Two ball bearings sit in a bored plate and carry a lift screw's thrust. This part holds them in.

- The bearings' outer rings are 15 mm outside and 12.2 inside. Their front face lies 1.5 mm below the plate's face.
- The plate has four M2.5 threads, 6 deep, evenly spaced on a 20 mm circle.
- A 9.5 mm sleeve turns in the middle, followed by a locknut, 10 across flats, that begins 3.5 mm in front of the plate.
- A housing with a 25 mm bore surrounds it all, screw heads included, and a coupling turns 10 mm in front of the plate.
- Outward thrust reaches 792 N, and the rings must never be loose.
- Grease, dry air. 300 needed yearly.

To clamp the rings every time, the part must touch them before it touches the plate. The spigot is 1.9 mm long for a recess of 1.5, so a 0.4 mm gap stays under the flange and the screws' pull goes into the bearings.

The bore is 12.5: clear of the turning sleeve and bearing on the outer ring only. The spigot is 14.95, loose enough not to fight the bearing for the seat. Its end ring, less a 0.3 chamfer, is about 39 mm², so 792 N presses at 20 MPa. Each M2.5 screw takes 198 N of that.

The flange is 3 mm thick and 24.5 across, the same width as the screw heads on their circle, and fits the 25 mm bore. All faces that matter are round, so it is turned from 303 bar, parted off and drilled in a jig.

The part in CadQuery (millimetres):

```python
"""Bearing retainer. Origin: on the axis, under the screw heads."""

import math
import cadquery as cq

CLEAR = {2.5: 2.9, 3: 3.4, 4: 4.5}
LEAD_IN = 0.3


def circle_of(diameter, angles):
    return [(diameter / 2 * math.cos(math.radians(a)), diameter / 2 * math.sin(math.radians(a))) for a in angles]


NEAR_T = 15
BEARING_D, BEARING_W, SHOULDER_D, SHOULDER_T = 15, 5, 12.5, 2
PAIR_END = NEAR_T - SHOULDER_T
PAIR_X = PAIR_END - 2 * BEARING_W
RECESS_DEPTH = 1.5  # the surrounding housing sinks this far into the plate; the floor there is the brief's "plate's face"
RETAINER_D, RETAINER_T, RETAINER_GAP, RETAINER_PLAY = 24.5, 3, 0.4, 0.05
RETAINER_SPIGOT = PAIR_X - RECESS_DEPTH + RETAINER_GAP
RETAINER_SCREWS = circle_of(20, (0, 90, 180, 270))

spigot_d = BEARING_D - RETAINER_PLAY
retainer = (
    cq.Workplane("YZ")
    .circle(RETAINER_D / 2)
    .extrude(RETAINER_T)
    .faces(">X")
    .workplane()
    .circle(spigot_d / 2)
    .extrude(RETAINER_SPIGOT)
    .faces(">X")
    .edges()
    .chamfer(LEAD_IN)
    .faces("<X")
    .workplane(origin=(0, 0, 0))
    .hole(SHOULDER_D)
    .faces("<X")
    .workplane(origin=(0, 0, 0))
    .pushPoints(RETAINER_SCREWS)
    .hole(CLEAR[2.5])
)

result = retainer
```
